- Job: mount a motor above a bearing body so that its shaft lines up with the driven shaft below. A rigid sleeve joins the two.
- Datum: the body's top face and the shaft's axis.
- Body: 56 wide (x) and 36 deep (y). M4 threads at (21, 11) and (-21, -11). Two 3 mm spring pins stand 6 proud at (21, -11) and (-21, 11).
- The driven shaft ends 14 below the datum.
- Motor: 54 across its flange, 0.85 kg, 110 long. Pilot 22 across and 2 high. Two M3 threads, 7 deep, at y = ±22. Its shaft reaches 26 from the flange.
- Air cylinders stand on both sides from x = ±28 outward; a wall stands at y = 30.
- Torque 0.15 N m, 0.4 at peak, at 3,000 rpm.
- 200 a year.

The two shaft ends set the thickness. The motor's reaches down 26 and the driven one stops at -14, so anything under 12 mm would make them touch. At 13 mm they stay 1 mm apart inside the sleeve.

The plate is 55 square. It covers the motor's 54 mm flange and leaves 0.5 mm to each cylinder.

A rigid sleeve forgives little, so position comes from fits, not screws. The two pins locate the plate on the body, and a 22.1 bore locates the motor's pilot. Peak torque puts only 0.4 / 0.047 = 8.5 N on each pin.

The M4 screws go in first, with their heads sunk 4.5 under the motor. The motor's M3 screws come from below at y = ±22. Their heads lie just outside the 36 mm deep body, so once the body is off its wall, the motor comes off while the plate stays pinned.

It is milled from 6061 in two set-ups, tumbled because hands meet its edges, and anodised.

CAD program (FreeCAD, mm):

```python
"""Mixer plate."""

import FreeCAD as App
import Part
from FreeCAD import Vector


def pm(a, about=0):
    return (about - a, about + a)


def level(points, z):
    return [Vector(p[0], p[1], z) for p in points]


CLEAR = {3: 3.4, 4: 4.5, 5: 5.5, 6: 6.6, 8: 9}
SINK = {3: 6.5, 4: 8, 5: 9.5, 6: 11}
CORE_TIES = [(21, 11), (-21, -11)]
MIX_PLATE_T = 13
MIX_MOTOR_SCREWS = [(0, y) for y in pm(22)]
MIX_PILOT = 22
MIX_PLATE_W, MIX_PINS, MIX_PIN = 55, [(21, -11), (-21, 11)], (3, 12)


def drill(shape, d, depth, points):
    """Holes down from points on a face that looks up."""
    return shape.cut([Part.makeCylinder(d / 2, depth, p, Vector(0, 0, -1)) for p in points])


def counterbore(shape, m, sunk, depth, points):
    shape = drill(shape, SINK[m], sunk, points)
    return drill(shape, CLEAR[m], depth, points)


def panel(w, h, t, r):
    box = Part.makeBox(w, h, t, Vector(-w / 2, -h / 2, 0))
    corners = [e for e in box.Edges if e.BoundBox.ZLength > t / 2]
    return box.makeFillet(r, corners)


plate = panel(MIX_PLATE_W, MIX_PLATE_W, MIX_PLATE_T, 2)
plate = drill(plate, MIX_PIN[0], MIX_PLATE_T, level(MIX_PINS, MIX_PLATE_T))
plate = drill(plate, MIX_PILOT + 0.1, MIX_PLATE_T, [Vector(0, 0, MIX_PLATE_T)])
plate = counterbore(plate, 4, 4.5, MIX_PLATE_T, level(CORE_TIES, MIX_PLATE_T))
plate = drill(plate, CLEAR[3], MIX_PLATE_T, level(MIX_MOTOR_SCREWS, MIX_PLATE_T))

result = plate.removeSplitter()
Part.show(result)
```
